Two upright plates, 250 mm apart inside, form the C-frame of a 30 kN press. This is the left one. Sizes are from the ram's axis and the frame's foot.

- A head plate pushes up on it at 585 mm, from 120 mm in front to 100 mm behind. M8 threads: 80 mm either side, 595 mm up.
- A foot plate pushes down at 165 mm, 100 mm either side. M8 threads: 45 mm either side, 155 mm up.
- An 8 mm dowel on the axis at 595 and 155 mm.
- M12 ties: 100 mm in front, 692 up; 220 behind, 378 up; 250 behind, 70 up.
- Bearers below: M10 screws 80 mm in front and 270 behind; 8 mm dowel 95 behind.
- Work space: open to 125 mm behind the axis.
- Motor 815 mm up; rear rails 400 mm behind.
- Load: 15 kN, with as little opening as possible.
- Lifting eye 95 mm behind. At the back, an earth wire here and a conduit clip on the right-hand plate; both plates share one hole pattern, mirrored.
- 120 a year.

Opening matters more than strength here, and all steels are about equally stiff, so plain S235 does. The plate is 30 mm thick, flame-cut, then milled all round so that the jaws are true.

The throat lies 135 mm behind the axis. Behind it the column is 175 mm deep, since bending stiffness grows with the cube of that depth. At 15 kN, with a lever of 222.5 mm, the column sees 22 MPa of bending and 3 MPa of tension. The throat's corners have R25, where that stress gathers.

The head and foot plates bear directly on the jaws, so the counterbored M8 holes only hold them in place. The jaws' dowel holes are reamed through. Ties get 13.5 mm holes, also counterbored. Threads for bearers, lifting eye, clip and earth wire are in the edges, as is the bearer's dowel hole. Two 6.6 mm holes hold the plate on the mill.

CAD program (OpenSCAD, mm):

```openscad
// Left side plate. x runs back from the machine's front and y up from the floor, so the ram's axis is at x = 310 and the frame's foot at y = 630. The outer face is z = -15.

$fn = 96;
eps = 0.01;

BACK = [-90, 0, 0];
FRONT = [90, 0, 0];
LEFT = [0, -90, 0];
PITCH = [[4, 0.7], [6, 1], [10, 1.5], [12, 1.75]];
TAP_DRILL = [[4, 3.3], [6, 5], [10, 8.5], [12, 10.2]];
CLEAR = [[6, 6.6], [8, 9], [12, 13.5]];
TABLE_Z = 845;
FRAME_EARTH_Z = 660;
CONDUIT_CLIP_Z = 1379;
AXIS_Y = 310;
PLATE_T = 30;
FRAME_FRONT = 190;
FRAME_BACK = 620;
FRAME_TOP = 1408;
THROAT_Y = 445;
THROAT_R = 25;
FRAME_R = 20;
FRAME_FOOT = 630;
CROSS_T = 35;
LIP_T = 15;
HEAD_Z = 1200;
HEAD_SCREW_AT = 80;
FOOT_SCREW_AT = 45;
DOWEL_D = 8;
DOWEL_L = 30;
DOWEL_HOLE = DOWEL_L / 2 + 1;
BED_D = 220;
BED_Z = TABLE_Z - CROSS_T;
UPPER_JAW = HEAD_Z + LIP_T;
LOWER_JAW = BED_Z - LIP_T;
TIE_SINK = [20, 13];
TIES = [[210, 1322], [530, 1008], [560, 700]];
M8_SINK = [14, 9];
BEARER_YS = [230, 405, 580];
EYE_Y = 405;  // over the C-frame's centre of gravity
JAW_HOLE_UP = (LIP_T + CROSS_T) / 2;
JAWS = [[HEAD_Z + JAW_HOLE_UP, HEAD_SCREW_AT], [BED_Z - JAW_HOLE_UP, FOOT_SCREW_AT]];

function unit(v) = v / norm(v);

// Points of the arc at a square corner p, between its neighbours a and b.
function corner_arc(a, p, b, r) =
    let (u = unit(a - p), v = unit(b - p), c = p + r * (u + v), n = $fn / 4)
    [for (i = [0:n]) c - r * (v * cos(90 * i / n) + u * sin(90 * i / n))];

function xy(c) = [c[0], c[1]];

// A profile through square [x, y, radius] corners, counter-clockwise.
module outline(corners) {
    n = len(corners);
    polygon([for (i = [0:n - 1])
        each corner_arc(xy(corners[(i + n - 1) % n]), xy(corners[i]), xy(corners[(i + 1) % n]), corners[i][2])]);
}

// x is the machine's depth, y its height.
module side_plate_plan() {
    toe = AXIS_Y - BED_D / 2;
    outline([
        [toe, FRAME_FOOT, 5], [FRAME_BACK, FRAME_FOOT, 5],
        [FRAME_BACK, FRAME_TOP, FRAME_R], [FRAME_FRONT, FRAME_TOP, FRAME_R],
        [FRAME_FRONT, UPPER_JAW, 2], [THROAT_Y, UPPER_JAW, THROAT_R],
        [THROAT_Y, LOWER_JAW, THROAT_R], [toe, LOWER_JAW, 2]
    ]);
}

// A hole from z = 0 up into the material.
module hole(d, depth) {
    translate([0, 0, -eps])
        cylinder(d = d, h = depth + eps);
}

// A hole through the plate; sink is a counterbore's diameter and depth, in the outer face.
module through_hole(at, d, sink = undef) {
    translate([at[0], at[1], -PLATE_T / 2]) {
        hole(d, PLATE_T + eps);
        if (!is_undef(sink))
            hole(sink[0], sink[1]);
    }
}

module tapped_hole(d, depth) {
    hole(d, depth);
    hole(lookup(d, TAP_DRILL), depth + 3 * lookup(d, PITCH));
}

module reamed_hole(d, depth) {
    hole(d, depth);
    hole(d - 0.2, depth + 1);
}

module tie_holes() {
    for (p = TIES)
        through_hole(p, lookup(12, CLEAR), TIE_SINK);
}

module jaw_holes() {
    for (jaw = JAWS, side = [-1, 1])
        through_hole([AXIS_Y + side * jaw[1], jaw[0]], lookup(8, CLEAR), M8_SINK);
}

// drilled and reamed on into the head and foot plates once the frame is screwed tight
module jaw_dowels() {
    for (jaw = JAWS)
        through_hole([AXIS_Y, jaw[0]], DOWEL_D);
}

module edge_holes() {
    for (y = [BEARER_YS[0], BEARER_YS[2]])
        translate([y, FRAME_FOOT, 0]) rotate(BACK) tapped_hole(10, 25);
    translate([BEARER_YS[1], FRAME_FOOT, 0]) rotate(BACK) reamed_hole(DOWEL_D, DOWEL_HOLE);
    translate([EYE_Y, FRAME_TOP, 0]) rotate(FRONT) tapped_hole(12, 24);
    for (h = [[FRAME_EARTH_Z, 4], [CONDUIT_CLIP_Z, 6]])
        translate([FRAME_BACK, h[0], 0]) rotate(LEFT) tapped_hole(h[1], 2 * h[1]);
}

// hold the plate on the mill
module fixture_holes() {
    for (x = [-100, 100])
        through_hole([350 + x, TIES[2][1]], lookup(6, CLEAR));
}

difference() {
    linear_extrude(height = PLATE_T, center = true)
        side_plate_plan();
    tie_holes();
    jaw_holes();
    jaw_dowels();
    fixture_holes();
    edge_holes();
}
```
